- Covers the keypad and height knob in the roof of an outdoor robot mower. A thumb opens it, with 20 N at most, and it must then stay open by itself.
- Datum: the roof's ridge on the centre plane. Distances run level forward and straight down. The roof falls forward at 10.4°.
- Opening: from the ridge to 202 mm ahead; 136 mm wide at the ridge, 124 at the front. A ledge lies 3.2 mm under the roof's face.
- Hinge axis: 27 mm ahead, 19.2 down. Fixed pins of 4.9 mm reach inward to 55.5 mm from the centre plane, and their holders start at 60.1.
- A 6 × 3 mm magnet in the roof, 191 mm ahead, has its upper face 43.1 down, level with the floor of a round pocket in the ledge, 9.8 mm wide there. An equal one 2.4 mm above it is pulled with 2.1 N.
- Keep clear of the knob (60 mm across, 141 ahead, top 38 down) and a switch (74 ahead, 32 to one side, top 29 down).
- Sun, rain, 0 to 50 °C; 20,000 a year.

The hatch lies in full sun, so it is moulded in ASA and painted. The plate is 3.2 mm thick to lie flush on the ledge, with a 0.9 mm seam at front and sides. Two ribs, 4 mm deep and 38 mm from the centre, stiffen it and pass beside the knob.

Two lugs, 3.1 mm thick at the axis, fit between the pins' ends and their holders. Their 5.25 mm holes are formed by side pins in the mould.

The plate runs on 27 mm behind the hinge, and that tail is the thumb lever. Magnet and weight hold it with 2.1 N × 164 mm + 0.9 N × 73 mm = 410 N mm. A thumb 22 mm behind the axis needs 19 N.

Opened, the outer face comes to rest on the ridge's edge at 128°. That is 28° past upright, so the hatch's own weight keeps it open. A boss near the front edge holds the magnet in a pocket 3 mm deep.

CAD program (build123d, mm):

```python
"""Hatch. x runs rearward from the mower's nose, z up from the lawn; the brief's datum, the ridge on the centre plane, is at x = 376, y = 0, z = 259."""

from math import cos, radians, sin, tan
from build123d import *

HEIGHT = 259
RIDGE_X = 376
FRONT_SLOPE = 10.4
REAR_SLOPE = 15
HATCH_X = 175
HATCH_Y = (61, 67)
HATCH_WALL = 3.2
HINGE_DEPTH = 14
HINGE_BACK = 29
HINGE_D = 5
HINGE_HOLE = HINGE_D + 0.25
HINGE_LUG_Y = 58
WELL_X = (196, 340)
WELL_Z = 207
CATCH_X = 185
PIN_DRAFT = 0.55
CUT = Mode.SUBTRACT


def slope(angle):
    return tan(radians(angle))


def roof_z(x):
    return HEIGHT - (slope(FRONT_SLOPE) * (RIDGE_X - x) if x < RIDGE_X else slope(REAR_SLOPE) * (x - RIDGE_X))


ROOF = Plane((RIDGE_X, 0, HEIGHT), x_dir=(cos(radians(FRONT_SLOPE)), 0, sin(radians(FRONT_SLOPE))), z_dir=(-slope(FRONT_SLOPE), 0, 1))
HINGE = ROOF.from_local_coords((-1 - HINGE_BACK, 0, -HINGE_DEPTH))
CATCH_Z = round(roof_z(CATCH_X)) - 6


def outline(points, radius=0):
    with BuildSketch() as sketch:
        Polygon(*points, align=None)
        if radius:
            fillet(sketch.vertices(), radius)
    return sketch.face()


def oblong(x, y, length, width, radius=0, angle=0):
    with BuildSketch() as sketch:
        with Locations((x, y)):
            RectangleRounded(length, width, radius, rotation=angle) if radius else Rectangle(length, width, rotation=angle)
    return sketch.face()


def drafted(face, z0, z1, draft=1.0):
    """An outline at z0, drawn up or down to z1 and narrowing on the way."""
    up, height = face if face.normal_at().Z > 0 else -face, (0, 0, abs(z1 - z0))
    solid = Solid.extrude_taper(up, height, draft) if draft else Solid.extrude(up, height)
    return Pos(0, 0, z0) * (solid if (z1 > z0) == (solid.center().Z > 0) else solid.mirror(Plane.XY))


def rise(face, z0, z1, draft=1.0, mode=Mode.ADD):
    add(drafted(face, z0, z1, draft), mode=mode)


def pin(x, y, d, z0, z1, draft=PIN_DRAFT):
    """A round boss or core pin, d across at z0 and narrowing toward z1."""
    height = abs(z1 - z0)
    at = Plane((x, y, z0), x_dir=(1, 0, 0), z_dir=(0, 0, z1 - z0))
    return Solid.make_cone(d / 2, d / 2 - height * slope(draft), height, at) if draft else Solid.make_cylinder(d / 2, height, at)


def bosses(points, d, z0, z1, draft=0.75):
    """Round bosses from their roots at z0 to their tips at z1, where they are d across."""
    add([pin(x, y, d + 2 * abs(z1 - z0) * slope(draft), z0, z1, draft) for x, y in points])


def holes(points, d, z0, z1, draft=0.0):
    add([pin(x, y, d, z0, z1, draft) for x, y in points], mode=CUT)


def across(face, y0, y1):
    """An (x, z) outline, extruded from y0 to y1."""
    return Solid.extrude(Plane.XZ.offset(-y0) * face, (0, y1 - y0, 0))


def rod_y(x, z, d, y0, y1):
    return Solid.make_cylinder(d / 2, abs(y1 - y0), Plane((x, y0, z), z_dir=(0, y1 - y0, 0)))


def pair(solid):
    return [solid, solid.mirror(Plane.XZ)]


def hatch_plan(by=0.0, front=HATCH_X, rear=RIDGE_X):
    """The hatch seen from above, widened by so much at its sides."""
    half = lambda x: HATCH_Y[0] + (HATCH_Y[1] - HATCH_Y[0]) * (x - HATCH_X) / (RIDGE_X - HATCH_X) + by
    return [(front, -half(front)), (rear, -half(rear)), (rear, half(rear)), (front, half(front))]


with BuildPart() as hatch:
    rise(outline(hatch_plan(0, HATCH_X, RIDGE_X + 9), 1), HATCH_X, HEIGHT + 5, 0)
    split(bisect_by=Plane(ROOF.from_local_coords((-2.5, 0, 0)), z_dir=ROOF.x_dir), keep=Keep.BOTTOM)
    split(bisect_by=ROOF.offset(-HATCH_WALL), keep=Keep.TOP)
    # Hinge lugs, ribs and the seat of the catch magnet; a thumb on the 27 mm behind the hinge tips the front up with under 20 N
    lug = across(outline([(HINGE.X - HINGE_D, HINGE.Z - HINGE_D), (HINGE.X + HINGE_D, HINGE.Z - HINGE_D), (HINGE.X + 16, HEIGHT + 6), (HINGE.X - HINGE_D - 0.6, HEIGHT + 6)], 4), HINGE_LUG_Y - 3, HINGE_LUG_Y + 3)
    add(pair(lug & drafted(oblong(HINGE.X, HINGE_LUG_Y, 40, 3.8), HEIGHT, HINGE.Z - 6)))
    for y in (-38, 38):
        add(drafted(oblong(sum(WELL_X) / 2, y, WELL_X[1] - WELL_X[0] - 16, 2.4), HEIGHT, WELL_Z, 0.6).split(ROOF.offset(-HATCH_WALL - 4), Keep.TOP))
    bosses([(CATCH_X, 0)], 9, HEIGHT - 30, CATCH_Z + 0.3)
    split(bisect_by=ROOF, keep=Keep.BOTTOM)
    holes([(CATCH_X, 0)], 6.06, CATCH_Z, CATCH_Z + 3.3)
    add(rod_y(HINGE.X, HINGE.Z, HINGE_HOLE, -HATCH_Y[1], HATCH_Y[1]), mode=CUT)

result = hatch.part
```
